Behind a gear pump its drive shaft needs an outer bearing, and this part holds it. Datum: shaft axis at the pump's rear face, z rearwards, y up, mm.

The pump's face has a 16 mm bore around the shaft. A shaft seal, 16 outside, lies in it with its back 2 below the face and must be kept from creeping out. M4 threads, 7.5 deep, lie on a radius of 18 at 90°, 210° and 330°. Heads of M5 screws, 8.5 across, stand at (±25, 12). The face's upper edge is at y 23.

The shaft is 8 mm, and a 608 bearing (22 x 7) is bonded to it. A coupling, 25 across, begins at z 17. Resin at 25 bar presses on the shaft's front end, so about 125 N pushes shaft and bearing rearwards, away from the pump. Volume: 400 a year.

The push goes rearwards, so the bearing needs its stop behind it. A 22 x 1 circlip in a groove of 23 x 1.1 mm takes the 125 N, and the bearing goes in from the rear against a floor 4 mm thick.

A spigot of 15.96 mm, 2 mm long, enters the pump's bore. It centres the housing on the shaft and its end holds the seal in.

The outside is 46 mm across. It ends level with the pump's upper edge and passes the M5 heads by 0.5 mm. Between the circlip's groove and the three bolt holes 4.2 mm of metal is left. The length of 14 mm keeps 3 mm to the coupling.

It is turned from 6061-T6. Outside, bearing seat and groove come from one chucking, and the spigot is cut in soft jaws. The seat is bored to 21.99 mm for a light press, and the bolt holes follow in a jig.

CAD program (CadQuery, mm):

```python
"""Bearing housing. Its spigot centres it in the back plate and holds the lip seal in; a circlip holds the bearing against the resin's push on the shaft's end."""

import cadquery as cq

CLEARANCE = {3: 3.4, 4: 4.5, 5: 5.5, 6: 6.6, 8: 9}
SEAL = (16, 4)
PUMP_BEARING = (8, 22, 7)
HOUSING_D, HOUSING_L, HOUSING_SPIGOT, HOUSING_BOLT_R, HOUSING_FLOOR = 46, 14, 2, 18, 4
CIRCLIP_GROOVE = (23, 1.1)
CIRCLIP_Z = HOUSING_FLOOR + PUMP_BEARING[2]


def turn(outline):
    """Revolves an outline of (diameter, z)."""
    return (
        cq.Workplane("XZ")
        .polyline([(d / 2, z) for d, z in outline])
        .close()
        .revolve(360, (0, 0), (0, 1))
    )


HOUSING_BORE, HOUSING_SEAT = 13.5, PUMP_BEARING[1] - 0.01

spigot, seat, floor, (root, wide) = SEAL[0] - 0.04, HOUSING_SEAT, HOUSING_FLOOR, CIRCLIP_GROOVE
result = (
    turn([(HOUSING_BORE, -HOUSING_SPIGOT), (spigot - 0.6, -HOUSING_SPIGOT), (spigot, 0.3 - HOUSING_SPIGOT), (spigot, 0), (HOUSING_D - 1, 0), (HOUSING_D, 0.5), (HOUSING_D, HOUSING_L - 1), (HOUSING_D - 2, HOUSING_L),
          (seat + 1, HOUSING_L), (seat, HOUSING_L - 0.5), (seat, CIRCLIP_Z + wide), (root, CIRCLIP_Z + wide), (root, CIRCLIP_Z), (seat, CIRCLIP_Z), (seat, floor), (HOUSING_BORE, floor)])
    .faces(">Z")
    .workplane(origin=(0, 0, HOUSING_L))
    .polarArray(HOUSING_BOLT_R, 90, 360, 3)
    .hole(CLEARANCE[4])
)
```
